Needed: the backbone of an air-driven slide, 20 a year. Its carriage, 5.1 kg with parts, travels 270 mm each way from the middle. Positions are in mm from the middle, x along and z up from the cylinder's axis.

- Support, behind: M6 screws at x −183 and −23, z −35 and 25; two pins carry the lower edge at z −65.
- Guide rails, in front: 660 long, at z ±48, M3 screws every 80 from x −320.
- Cylinder brackets, in front: M4 threads at x ±332, z ±14.
- End plates, inner faces 750 apart: M5 screws at z −35 and 45.
- Cable tray on top at z 70: M3 screws at x −320, −50, 220 and 350.
- Cable tie: a hole for M6 at (−273, 61).

Our mill takes little over half a metre.

Everything fixes to one flat plate, 750 × 135 × 12 mm, so the rails share one face. It is too long for the mill and is routed from 6061 tooling plate instead. Threads are made afterwards in a jig, and the beam is anodised.

The 12 mm thickness holds M5 threads in the ends and M3 threads in the top edge. The M6 support threads run right through. Bracket screws are counterbored from the back, as the brackets are tapped.

Two round-ended windows, 58 mm high, take out about 0.6 kg that the support would otherwise carry. The longer one spans 268 mm. It leaves strips 43 and 34 mm deep, and each rail lies along the middle of its strip. With the carriage at the far end, 50 N of weight is shared by the two strips. The lower one sees 25 × 134 / 2,312 = 1.4 MPa from this. The weight also hangs some 60 mm in front of the plate, so the rails pull and push their strips across the 12 mm thickness with 50 × 60 / 96 = 31 N each. Taken as a cantilever from the window's near end, 225 mm from the carriage's middle, the lower strip sees another 31 × 225 / 816 = 8.5 MPa. The sum, about 10 MPa, is far below the 240 MPa at which 6061-T6 yields. The solid stretch between the windows is where the support screws are.

The model, in FreeCAD:

```python
"""Beam, lying flat and seen from behind: y is the brief's height z, the rails' face is at z = 0 and the back at z = 12."""

import FreeCAD as App
import Part
from FreeCAD import Vector


def grid(xs, ys):
    return [(x, y) for x in xs for y in ys]


def both(size):
    return (-size, size)


PITCH = {3: 0.5, 4: 0.7, 5: 0.8, 6: 1, 8: 1.25, 10: 1.5}  # ISO 261 coarse
TAP_DRILL = {3: 2.5, 4: 3.3, 5: 4.2, 6: 5, 8: 6.8, 10: 8.5}
CLEAR = {3: 3.4, 4: 4.5, 5: 5.5, 6: 6.6, 8: 9, 10: 11}  # ISO 273 medium
COUNTERBORE = {3: 6.5, 4: 8, 5: 10, 6: 11, 8: 15}
SINK = {m: m + 0.5 for m in COUNTERBORE}
AXIS_Z = 415
COLUMN_X = -103
ADAPTOR_SCREWS = grid(both(80), (380, 440))
BEAM_L, BEAM_T, BEAM_Z = 750, 12, (-65, 70)  # heights from the slide's axis
WINDOW_H, WINDOW_Z, WINDOWS, TIE_HOLE = 58, -2, ((45, 313), (-310, -240)), (-273, 61)
END_SCREWS = (-35, 45)
GUIDE_Z = 48
GUIDE_PITCH = 40
GUIDE_SCREWS = [2 * GUIDE_PITCH * k for k in range(-4, 5)]
TUBE_HALF = 328
TUBE_BRACKET_T = 8
TUBE_BRACKET_SCREWS = both(14)
TRAY_SCREWS = (-320, -50, 220, 350)
UP = Vector(0, 0, 1)
DOWN = Vector(0, 0, -1)
BACK = Vector(0, 1, 0)


def spot(x, y, z, way=UP):
    """A point and the way out of the work there, for a hole or a screw."""
    return Vector(x, y, z), way


def spots(points, z=0, way=UP):
    return [spot(x, y, z, way) for x, y in points]


def shifted(points, by):
    return [(x + by[0], y + by[1]) for x, y in points]


def slot(start, end, y, height, thickness):
    r = height / 2
    x0, x1 = start + r, end - r
    edges = [
        Part.LineSegment(Vector(x0, y - r, 0), Vector(x1, y - r, 0)).toShape(),
        Part.Arc(Vector(x1, y - r, 0), Vector(end, y, 0), Vector(x1, y + r, 0)).toShape(),
        Part.LineSegment(Vector(x1, y + r, 0), Vector(x0, y + r, 0)).toShape(),
        Part.Arc(Vector(x0, y + r, 0), Vector(start, y, 0), Vector(x0, y - r, 0)).toShape(),
    ]
    return Part.Face(Part.Wire(edges)).extrude(Vector(0, 0, thickness))


def drill(shape, places, d, depth):
    return shape.cut([Part.makeCylinder(d / 2, depth, point - way * depth, way) for point, way in places])


def tap(shape, places, m, depth):
    """A blind thread, with three pitches of tap drill under it."""
    shape = drill(shape, places, m, depth)
    return drill(shape, places, TAP_DRILL[m], depth + 3 * PITCH[m])


def counterbore(shape, places, m, through):
    shape = drill(shape, places, CLEAR[m], through)
    return drill(shape, places, COUNTERBORE[m], SINK[m])


TUBE_BRACKET_X = TUBE_HALF + TUBE_BRACKET_T / 2


def make_beam():
    beam = Part.makeBox(BEAM_L, BEAM_Z[1] - BEAM_Z[0], BEAM_T, Vector(-BEAM_L / 2, BEAM_Z[0], 0))
    beam = beam.cut([slot(start, end, WINDOW_Z, WINDOW_H, BEAM_T) for start, end in WINDOWS])
    beam = drill(beam, spots(shifted(ADAPTOR_SCREWS, (COLUMN_X, -AXIS_Z)), BEAM_T), 6, BEAM_T)
    beam = drill(beam, spots([TIE_HOLE], BEAM_T), CLEAR[6], BEAM_T)
    beam = counterbore(beam, spots(grid(both(TUBE_BRACKET_X), TUBE_BRACKET_SCREWS), BEAM_T), 4, BEAM_T)
    beam = tap(beam, spots(grid(GUIDE_SCREWS, both(GUIDE_Z)), 0, DOWN), 3, 6)
    beam = tap(beam, [spot(x, BEAM_Z[1], BEAM_T / 2, BACK) for x in TRAY_SCREWS], 3, 9)
    ends = [spot(side * BEAM_L / 2, z, BEAM_T / 2, Vector(side, 0, 0)) for side in both(1) for z in END_SCREWS]
    return tap(beam, ends, 5, 13)


result = make_beam()
Part.show(result)
```
